Guides a flat ribbon out of a small servo's case and keeps a tug off the solder joints inside. Sizes in mm; x runs inward, heights are from the ribbon's middle plane.
- Ribbon: five cores side by side, each 0.85 across, 4.25 wide in all. It is threaded through by hand before soldering.
- Case wall: from x -0.1 to 1.4. Its notch is 5.4 wide and 2.8 high, centred on the ribbon and open at the bottom. The guide slides in from there, and a cover then closes the notch.
- Inside the wall, the cover's floor is 2.1 below the ribbon.
- Outside, the lead passes through an opening 10 wide.
- The ribbon is bent and handled, at -10 to 50 °C.
- 200,000 a year.

It must grip the ribbon once fitted, yet let it slide through beforehand. A soft material does both. The slot is 4.3 × 0.9, just free on the ribbon, and the neck is 5.7 × 3.3 in a notch of 5.4 × 2.8. Closing the cover squeezes the neck on to the ribbon.

TPE is flexible enough and can be injection moulded. The mould parts in the ribbon's plane, and a side core forms the slot.

A flange of 6.4 × 3.7 behind the wall overlaps the notch by 0.5 on each side, so a pull on the lead cannot draw the grommet out. It clears the cover's floor by 0.25. A collar, 5.8 wide, stops it from slipping inward.

Outside, a sleeve tapers from 3.1 to 2.4 high and supports the ribbon where it bends. The slot's mouth is flared by 0.15 for threading.

The model, in CadQuery:

```python
"""Grommet. Its axis is x; the ribbon's slot is at z = 0."""

import cadquery as cq

core_d = 0.85
grommet_tip_x, sleeve_tip, sleeve_root = -5.5, (5.4, 2.4), (5.7, 3.1)
grommet_steps = [  # from x, to x, wide, high
    (-2.1, -1.0, 6.1, 3.7),  # flange
    (-1.0, -0.1, 5.8, 3.3),  # collar on the wall
    (-0.1, 1.45, 5.7, 3.3),  # neck: squeezed in the notch, it grips the ribbon
    (1.45, 2.35, 6.4, 3.7),  # inner flange
]
mouth_flare, mouth_long = 0.15, 1.0  # leads the ribbon into the sleeve
core_ys = [(2 - k) * core_d for k in range(5)]


def rounded_rect(wide, high):
    return cq.Sketch().rect(wide, high).vertices().fillet(0.5).reset()


sleeve_long = grommet_steps[0][0] - grommet_tip_x
grommet = (
    cq.Workplane("YZ", origin=(grommet_tip_x, 0, 0))
    .placeSketch(
        rounded_rect(*sleeve_tip),
        rounded_rect(*sleeve_root).moved(cq.Location((0, 0, sleeve_long))),
    )
    .loft()
    .faces("<X")
    .edges()
    .fillet(0.25)
)

for i, (x0, x1, wide, high) in enumerate(grommet_steps):
    step = (
        cq.Workplane("YZ", origin=(x0, 0, 0))
        .placeSketch(rounded_rect(wide, high))
        .extrude(x1 - x0)
    )
    if i == 0:  # the flange's rims
        step = step.faces("<X or >X").edges().fillet(0.14)
    grommet = grommet.union(step)

# The ribbon's slot, with a flared mouth
slot_wide, slot_high = len(core_ys) * core_d + 0.05, core_d + 0.05
slot = (
    cq.Workplane("YZ", origin=(grommet_tip_x, 0, 0))
    .slot2D(slot_wide + 2 * mouth_flare, slot_high + 2 * mouth_flare)
    .workplane(offset=mouth_long)
    .slot2D(slot_wide, slot_high)
    .workplane(offset=grommet_steps[-1][1] - grommet_tip_x - mouth_long)
    .slot2D(slot_wide, slot_high)
    .loft(ruled=True)
)

result = grommet.cut(slot)
```
